A flying wing is balanced for up to 3 kg of instruments. When they aren't aboard, three equal weights in the nose replace them: one comes off for each kilogram carried.

- The instruments sit 0.76 m ahead of the centre of gravity, the weights 1.0 m ahead.
- The weights hang behind a plywood frame on two level M6 rods, 70 mm apart, which stand out 28 mm. Washer and nut need 8.6 mm of that.
- Battery packs begin 36 mm behind the frame. Each weight must slide off the rods and lift out through a hatch above, with the packs in place. The hatch is about 130 mm wide over the rods' ends, and over 200 mm from 100 mm behind the frame. The packs' tops lie 3 mm below the rods; over the rods' ends the skin beside the hatch is 90 mm above them.
- Walls stand 227 mm apart, the rods midway. Beside the walls, the skins leave 40 mm below the rods and 65 mm above.
- Dry, but handled often
- Six a year, all alike

To balance 1 kg at 0.76 m, a weight 1.0 m out must have about 0.76 kg. Steel plate gives that cheaply in a small space, and laser cutting needs no tool.

Two gaps set the thickness. Three weights must leave 8.6 mm of rod for washer and nut, so each may have 6.4 mm at most. To come off, one must also pass between the rods' ends and the packs, where there are 8 mm. Plate of 6 mm fits both.

The area follows: 200 x 84 mm, less the holes and corners, weighs 0.79 kg. That leaves 13.5 mm to each wall. The holes sit 10 mm below the plate's middle, because there is more room above the rods than below. Over the rods' ends the hatch is too narrow for 200 mm, so a weight doesn't lift straight out. Raised by 30 mm it clears the packs, with its top 82 mm above the rods and 8 mm under the skin. Then it moves aft over the packs, and out where the hatch is wide enough.

The holes are 6.5 mm, so the plate slides easily over both rods. Corners have 8 mm radii, for hands and cables.

The part in build123d (millimetres):

```python
"""Trim weight. One of the stack behind the weight frame; their number sets the balance.

Drawn flat with y up; the origin lies midway between the rods and 4 mm below them.
"""

from build123d import *

WEIGHT_Z = 4
WEIGHT_BOLTS = 35
TRIM_Z = 14
TRIM = (200, 84, 6)
BOTH = (1, -1)


def cut(*shapes):
    for shape in shapes:
        add(shape, mode=Mode.SUBTRACT)


def holes(d, *centres):
    return [Pos(*c) * Circle(d / 2, mode=Mode.PRIVATE) for c in centres]


def plate(sketch, thick):
    with BuildPart() as flat:
        extrude(sketch, amount=thick / 2, both=True)
    return flat.part


WEIGHT_HOLES = [(k * WEIGHT_BOLTS, WEIGHT_Z) for k in BOTH]
size = TRIM
z = TRIM_Z

with BuildSketch() as shape:
    with Locations((0, z)):
        RectangleRounded(*size[:2], 8)
    cut(*holes(6.5, *WEIGHT_HOLES))

result = plate(shape.sketch, size[2])
```
